A small piezo actuator needs a screw that sets the preload on its ceramic column. It works in the rear of a titanium tube, in an M5 x 0.5 thread 8.5 mm deep that two 2 mm slots interrupt. Take the tube's rear face as datum: the screw should finish flush with it. It pushes forward on a round tail, 1.9 mm in diameter, whose flat end lies 4 mm in. The tail must be held on the axis. Electrical leads cross the bore's edge about 10 mm in, so stay behind 8 mm. The thrust is 75 N, and 175 N if someone overturns it. The fitter uses a flat screwdriver with a 0.4 mm blade that slips at 0.1 N m. The unit lives in high vacuum, where oil and magnetic materials are barred. Ten are needed a year.

The thread must turn dry in titanium under load, which rules out a titanium screw: the pair would gall. Phosphor bronze runs on titanium without that trouble and isn't magnetic. The plug is turned and threaded on the bar, then slit for the driver.

It is 7 mm long, which keeps it out of the leads' way and gives about a dozen turns of thread, enough even where the tube's slots interrupt them.

A socket 2 mm across and 3 mm deep takes the tail. Its floor is flat and lies 4 mm from the rear, so the tail's end bears squarely. The 0.1 mm of play centres the tail closely enough and lets trapped air out. A 0.3 mm chamfer guides the tail in.

The driver slot is 0.5 mm wide and 1 mm deep. That leaves 3 mm of solid bronze between slot and socket to carry the thrust.

The model, in FreeCAD:

```python
"""Rear plug."""

import FreeCAD as App
import Part
from FreeCAD import Vector

LEAD_IN = 0.3
PLUG_D, PLUG_L = 5, 7  # M5 x 0.5
SOCKET_D, SOCKET_L = 2, 3
DRIVER_SLOT_W, DRIVER_SLOT_L = 0.5, 1


def outline(*corners):
    """A closed half section through corners (x, diameter). Profiles run from rear to front."""
    points = [Vector(x, d / 2, 0) for x, d in corners]
    return Part.Face(Part.makePolygon(points + points[:1]))


PLUG_PROFILE = [(0, PLUG_D - 2 * LEAD_IN), (LEAD_IN, PLUG_D), (PLUG_L - LEAD_IN, PLUG_D), (PLUG_L, PLUG_D - 2 * LEAD_IN)]
SOCKET_PROFILE = [  # the tail bears on the socket's flat floor
    (PLUG_L - SOCKET_L, 0),
    (PLUG_L - SOCKET_L, SOCKET_D),
    (PLUG_L - LEAD_IN, SOCKET_D),
    (PLUG_L, SOCKET_D + 2 * LEAD_IN),
]

section = outline((0, 0), *PLUG_PROFILE, *reversed(SOCKET_PROFILE))
plug = section.revolve(Vector(0, 0, 0), Vector(1, 0, 0), 360)

# The slot cutter runs past the plug on both sides and at the rear
driver_slot = Part.makeBox(
    DRIVER_SLOT_L + 1, PLUG_D + 2, DRIVER_SLOT_W, Vector(-1, -PLUG_D / 2 - 1, -DRIVER_SLOT_W / 2)
)
plug = plug.cut(driver_slot)

result = plug
Part.show(result)
```
